The wheel rockers of our delivery robot must not swing past 7° either way. Rubber buffers under the deck end the swing, and this part hangs each buffer at the right height.

The datum is the deck's underside. The deck is 4.76 mm thick, with a 6.6 hole above each buffer. The buffer's free face must lie 76 mm below the datum. It is 18 across and 8.5 high, with an M6 stud 10 long on its back. At full swing the rocker's top lies flat against it.

If a front castor hangs free, the buffer takes 210 N × 84/56 = 315 N. Count on 1 kN with shock, straight up. There are four in a robot, so 12,000 a year.

The length follows from the heights: 76 less the buffer's 8.5 leaves 67.5 mm. Everything else can be as simple as possible. It is a piece of 6061-T6 hexagon bar, faced to length on the lathe and tapped M6 in both ends, one for the deck's screw and one for the buffer's stud.

Each thread is 14 deep in a hole of 18. That takes the whole 10 mm stud and leaves 31.5 of solid bar between the holes. Both ends are alike, so the post can't be fitted upside down.

The bar is 15.875 across flats, which backs most of the 18 mm buffer and gives a spanner its grip. Under 1 kN it sees about 5 MPa, so strength doesn't decide the size.

CAD program (FreeCAD, mm):

```python
"""Stop post. z = 0 is its lower end, where the buffer sits; the deck's underside lies at z = 67.5. DECK_Z and BUMP_Z are heights above the ground."""

import math
import FreeCAD as App
import Part
from FreeCAD import Vector

Z = Vector(0, 0, 1)
DECK_Z = 190
BUMP = (18, 8.5)
BUMP_Z = 114
STOP_POST_L = DECK_Z - BUMP_Z - BUMP[1]
POST_THREAD, POST_DRILL = 14, 18  # depths of the M6 thread and of its drilled hole, in both ends
POST_FLATS = 15.875

length = STOP_POST_L
flats = POST_FLATS
sides = 6

radius = flats / 2 / math.cos(math.pi / sides)
corners = []
for i in range(sides):
    angle = math.radians(90 - 180 / sides + i * 360 / sides)
    corners.append(Vector(radius * math.cos(angle), radius * math.sin(angle), 0))

post = Part.Face(Part.makePolygon(corners + corners[:1])).extrude(Z * length)
for z, way in ((0, Z), (length, -Z)):
    post = post.cut(Part.makeCylinder(6 / 2, POST_THREAD, Vector(0, 0, z), way))
    post = post.cut(Part.makeCylinder(5 / 2, POST_DRILL, Vector(0, 0, z), way))

result = post
Part.show(result)
```
